- This is the neck of a small humanoid. It leads a 3 mm cable from the trunk up to a sensor deck and steadies the deck sideways.
- Heights are from the trunk plate's upper face, on the neck's axis.
- The trunk plate is 8 mm thick, with a 24 mm hole for the cable and four 3.4 mm holes on a 30 mm circle, at 45 degrees to front and sides, reached from below.
- A collar surrounds the neck up to height 44, with a hole of 36.6 mm.
- The deck's underside is at 93 and rests on other posts. It has a round socket, 36.4 mm wide and 6 mm deep.
- Deck and receiver weigh under 0.3 kg and are shaken at 3 g.
- With everything fitted, a finger must still reach the cable from the front, between collar and deck.
- Needed: 30 a year.

The post is a round tube between round neighbours, so it is turned from 6061-T6 bar. Strength hardly matters: 0.3 kg x 3 x 9.81 = 9 N at 93 mm is under 1 N m.

The outside is 36 mm, which leaves 0.4 mm in the deck's socket and 0.6 in the collar. The bore continues the plate's 24 mm hole without a step that could catch the cable. The 6 mm wall between them takes the four M3 threads in its middle, 10 mm deep, for screws from below.

It is 98 mm long. It enters the socket by 5 mm and stops 1 mm short of its floor, so the deck rests on its own posts and not on this one. A 1 mm chamfer leads the deck on.

A window 16 mm wide and 35 high is milled in the front between heights 55 and 90, where the cable can be reached. Two 4.2 mm holes sit at height 49.

The part in build123d (millimetres):

```python
"""Neck post. The trunk plate's upper face, height 0 in the brief, is at z = 392 here; the front looks to -y."""

import math
from build123d import *

PITCH = {1.6: 0.35, 2: 0.4, 2.5: 0.45, 3: 0.5, 4: 0.7, 5: 0.8, 6: 1, 8: 1.25}
TOP_Z = (384, 392)
DECK_Z = (485, 513)
NECK_POST, NECK_POST_CIRCLE = (36, 24), 30
FRONT = Plane.XZ


def outline(corners):
    """A closed sketch through corners (u, v) or (u, v, radius)."""
    edges, ends = [], []
    for before, here, after in zip(corners[-1:] + corners[:-1], corners, corners[1:] + corners[:1]):
        p = Vector(here[:2])
        if len(here) < 3:
            ends.append((p, p))
            continue
        a, b = ((Vector(q[:2]) - p).normalized() for q in (before, after))
        half = math.acos(a.dot(b)) / 2
        ends.append((p + a * (here[2] / math.tan(half)), p + b * (here[2] / math.tan(half))))
        edges.append(Edge.make_three_point_arc(ends[-1][0], p + (a + b).normalized() * (here[2] / math.sin(half) - here[2]), ends[-1][1]))
    edges += [Edge.make_line(a[1], b[0]) for a, b in zip(ends, ends[1:] + ends[:1]) if (a[1] - b[0]).length > 1e-6]
    face = Face(Wire(edges))
    return face if face.normal_at().Z > 0 else -face


def hull(circles):
    """The sketch that a belt encloses, laid anticlockwise round circles (u, v, radius)."""
    edges, normals = [], []
    for a, b in zip(circles, circles[1:] + circles[:1]):
        normals.append(math.atan2(b[1] - a[1], b[0] - a[0]) - math.acos((a[2] - b[2]) / math.dist(a[:2], b[:2])))
    on = lambda c, angle: (c[0] + c[2] * math.cos(angle), c[1] + c[2] * math.sin(angle))
    for k, (a, b) in enumerate(zip(circles, circles[1:] + circles[:1])):
        edges.append(Edge.make_line(on(a, normals[k]), on(b, normals[k])))
        if a[2]:
            middle = normals[k - 1] + (normals[k] - normals[k - 1]) % math.tau / 2
            edges.append(Edge.make_three_point_arc(on(a, normals[k - 1]), on(a, middle), on(a, normals[k])))
    face = Face(Wire(edges))
    return face if face.normal_at().Z > 0 else -face


def slab(sketch, plane, start, end, mode=Mode.ADD):
    """Extrudes a sketch from start to end along a plane's normal; on FRONT these are values of y."""
    start, end = (-end, -start) if plane is FRONT else (start, end)
    extrude(plane.offset(start) * sketch, end - start, dir=plane.z_dir, mode=mode)


def spun(profile):
    """The solid that a profile of (radius, z) gives about z."""
    return Solid.revolve(Plane.XZ * outline(profile), 360, Axis.Z)


def turned(profile, *places, mode=Mode.ADD):
    """Revolves a profile about z, or about each of the places."""
    solid = spun(profile)
    add([place * solid for place in places or [Location()]], mode=mode)


def tube(outside, inside, z0, z1):
    return [(inside / 2, z0), (outside / 2, z0), (outside / 2, z1), (inside / 2, z1)]


def disc(d, z0, z1, *places, mode=Mode.ADD):
    turned(tube(d, 0, z0, z1), *places, mode=mode)


def bore(d, z0, z1, *places):
    disc(d, z0, z1, *places, mode=Mode.SUBTRACT)


def chamfered(profile):
    """A profile whose corners (radius, z, size) are chamfered."""
    points = []
    for before, here, after in zip(profile[-1:] + profile[:-1], profile, profile[1:] + profile[:1]):
        if len(here) < 3:
            points.append(here)
        else:
            points += [tuple(h + (q - h) * here[2] / math.dist(here[:2], other[:2]) for h, q in zip(here[:2], other)) for other in (before, after)]
    return points


def tapped(d, depth, *places):
    """Blind tapped holes from z = 0 down, drilled two pitches deeper than the thread."""
    core, end = (d - PITCH[d]) / 2, -depth - 2 * PITCH[d]
    turned([(0, 0.5), (0, end), (core, end), (core, -depth), (d / 2, -depth), (d / 2, 0.5)], *places, mode=Mode.SUBTRACT)


def circle_of(d, angles, z=0, seat=Plane.XY):
    """Places on a circle; a number in place of the angles spaces so many evenly, astride x."""
    angles = [(k + 0.5) * 360 / angles for k in range(angles)] if isinstance(angles, int) else angles
    return [seat.location * Rot(0, 0, angle) * Pos(d / 2, 0, z) for angle in angles]


def radial(r, angles, *heights):
    """Places on a cylinder about z that look outward."""
    return [Rot(0, 0, angle) * Pos(r, 0, z) * Rot(0, 90, 0) for z in heights for angle in angles]


NECK_FEET = [place * Rot(180, 0, 0) for place in circle_of(NECK_POST_CIRCLE, 4, TOP_Z[0])]

outside, inside = NECK_POST
with BuildPart() as part:
    turned(chamfered([(inside / 2, TOP_Z[1], 0.5), (outside / 2, TOP_Z[1], 0.5), (outside / 2, DECK_Z[0] + 5, 1), (inside / 2, DECK_Z[0] + 5, 0.5)]))
    slab(hull([(0, 455, 8), (0, 474, 8)]), FRONT, -20, 0, Mode.SUBTRACT)
    bore(4.2, -8, 0, *radial(outside / 2, (240, 300), 441))
    tapped(3, 10, *[place * Pos(0, 0, -8) for place in NECK_FEET])

result = part.part
```
